Service door in the side of a robot arm's base. A technician takes it off to change the cells that keep the position counters alive.

- Datum: the centre of the window, on its flat outer seat.
- Window: 54 wide, 76 high, corner radius 6.
- The seat is 76 wide at its top edge, 47 above centre, and runs on downward.
- M4 threads at (±32, ±41), with a gasket 0.4 thick when pressed.
- The door carries a circuit board of 50 x 72 x 1.6, corner radius 2, with two AA-size cells. Its 3.2 mm holes lie at (±21, ±32).
- The board must come out through the window together with the door, and needs 8 mm free behind it for solder tails.
- Indoors, dust, damp cloth.
- Yearly need: 400.

Door and board are to come off as one unit, so the door itself is the board's carrier. A flat plate does this: mild steel, 3 mm, laser cut and powder coated.

It measures 76 x 94 mm with 6 mm corners. It matches the seat's top edge and overlaps the window by 11 mm at the sides and 9 mm above and below, which gives the gasket its land.

Four 4.5 mm holes at (±32, ±41) take the M4 screws. They lie outside the window, so the gasket is pressed near its corners.

Four 4.2 mm holes at (±21, ±32) take pressed-in M3 standoffs. They pass right through, so a standoff of 11 mm ends flush outside and leaves the 8 mm behind the board. The 50 x 72 board then clears the window by 2 mm on every side, and by 1.2 mm at the rounded corners.

The part in CadQuery (millimetres):

```python
"""Battery hatch, drawn in its place on the base: x points out of the base, y runs across and z up. The brief's datum, the window's centre on the seat, lies at (97, 0, 87)."""

import cadquery as cq

GASKET_GAP = 0.4
PAD_AT, PANEL_T = 97, 3
PANEL_IN = PAD_AT + GASKET_GAP
HATCH_SIZE = (76, 94)
HATCH_R = 6
HATCH_SCREWS = (64, 82)
SCREW_CLEAR = 4.5
BOARD_HOLES = (42, 64)
STANDOFF_D = 4.2

hatch = (
    cq.Workplane("YZ", origin=(PANEL_IN, 0, 87))
    .rect(*HATCH_SIZE)
    .extrude(PANEL_T)
    .edges("|X")
    .fillet(HATCH_R)
    .faces(">X")
    .workplane(centerOption="CenterOfBoundBox")
    .rarray(*HATCH_SCREWS, 2, 2)
    .hole(SCREW_CLEAR)
    .rarray(*BOARD_HOLES, 2, 2)
    .hole(STANDOFF_D)
)

result = hatch
```
